Behind a generator's RF socket, 750 W passes through a short 50 ohm line where it is measured. Design the line's outer conductor.

Datum: the line's axis at the rear panel's inner face; up is +y.
- A 6 mm round conductor runs on the axis.
- Outer type N socket, through the panel: four M3 screws at ±9.1, ±9.1.
- A second such socket closes the inner end, 70 mm from the panel, with the same screws.
- The panel also holds the body by itself, before the sockets are fitted: M3 at x ±20, y 13.
- A sensing board, 30 x 45 mm, lies with its face 5 mm below the axis, centred 35 mm from the panel. M3 screws at ±11 across and ±18 along. Its loops must see the conductor.
- Side wall 27 mm from the axis, roof 24 mm above it.
- Screws enter up to 6.5 mm. 300 a year.

For 50 ohms round a 6 mm conductor the bore must be about 14 mm: 60 × ln(14/6) = 50.8 ohms. A block of 6061 aluminium, milled in four set-ups, gives this bore, the flat seats and the threads in one solid piece, with no joints for RF to leak through.

The block is 30 mm wide and leaves 8 mm beside the bore. Ears 10 mm thick widen it to 48 mm at the top for the panel's own two screws.

A flat, 46 mm long, is cut 5 mm below the axis. It breaks into the bore and opens a window 9.8 mm wide, through which the board's loops face the conductor. The board then closes it. At each end 12 mm of full section remains, so the 9 mm deep holes for the sockets' screws stop 3 mm before the flat.

All threads are M3 and 7.5 mm deep, 1 mm more than the longest screw needs.

The model, in build123d:

```python
"""Coupler body."""

from build123d import *

JACK_SCREWS = [(x, z) for x in (-9.1, 9.1) for z in (-9.1, 9.1)]  # type N flange, 25.4 square
EAR_SCREWS = [(-20, 13), (20, 13)]
COUPLER_W, COUPLER_L, COUPLER_BELOW, COUPLER_ABOVE, EAR_W, EAR_T = 30, 70, 14, 18, 48, 10
LINE_BORE = 14
PICKUP_L, PICKUP_OFFSET, PICKUP_SCREWS = 46, 5, [(x, y) for x in (-11, 11) for y in (-18, 18)]
TAP_DEPTH, DRILL_DEPTH = 7.5, 9
X, Y, Z = Vector(1, 0, 0), Vector(0, 1, 0), Vector(0, 0, 1)
ORIGIN = [(0, 0)]
STANDING = (Align.CENTER, Align.CENTER, Align.MIN)
TAP_DRILL = {3: 2.5, 4: 3.3}


def block(x, y, z, mode=Mode.ADD):
    """A box between the limits on each axis."""
    with Locations((min(x), min(y), min(z))):
        Box(*(abs(b - a) for a, b in (x, y, z)), align=Align.MIN, mode=mode)


def bosses(d, span, points=ORIGIN, plane=Plane.XY, mode=Mode.ADD):
    """Cylinders between two heights over a plane."""
    with Locations(plane.offset(min(span))), Locations(*points):
        Cylinder(d / 2, max(span) - min(span), align=STANDING, mode=mode)


def holes(d, span, points=ORIGIN, plane=Plane.XY):
    bosses(d, span, points, plane, Mode.SUBTRACT)


def tapped(d, points, plane=Plane.XY, depth=TAP_DEPTH, drilled=DRILL_DEPTH):
    """Blind tapped holes under a plane."""
    holes(d, (-depth, 0), points, plane)
    holes(TAP_DRILL[d], (-drilled, 0), points, plane)


PICKUP_SEAT = Plane((0, -PICKUP_OFFSET, -COUPLER_L / 2), x_dir=X, z_dir=-Y)

along = (-COUPLER_L, 0)
with BuildPart() as body:
    block((-COUPLER_W / 2, COUPLER_W / 2), (-COUPLER_BELOW, COUPLER_ABOVE), along)
    block((-EAR_W / 2, EAR_W / 2), (COUPLER_ABOVE - EAR_T, COUPLER_ABOVE), along)
    holes(LINE_BORE, along)
    with BuildSketch(PICKUP_SEAT):
        Rectangle(COUPLER_W, PICKUP_L)
    extrude(amount=COUPLER_BELOW, mode=Mode.SUBTRACT)
    tapped(3, JACK_SCREWS + EAR_SCREWS)
    tapped(3, PICKUP_SCREWS, PICKUP_SEAT)
    tapped(3, JACK_SCREWS, Plane((0, 0, -COUPLER_L), x_dir=-X, z_dir=-Z))

result = body.part
```
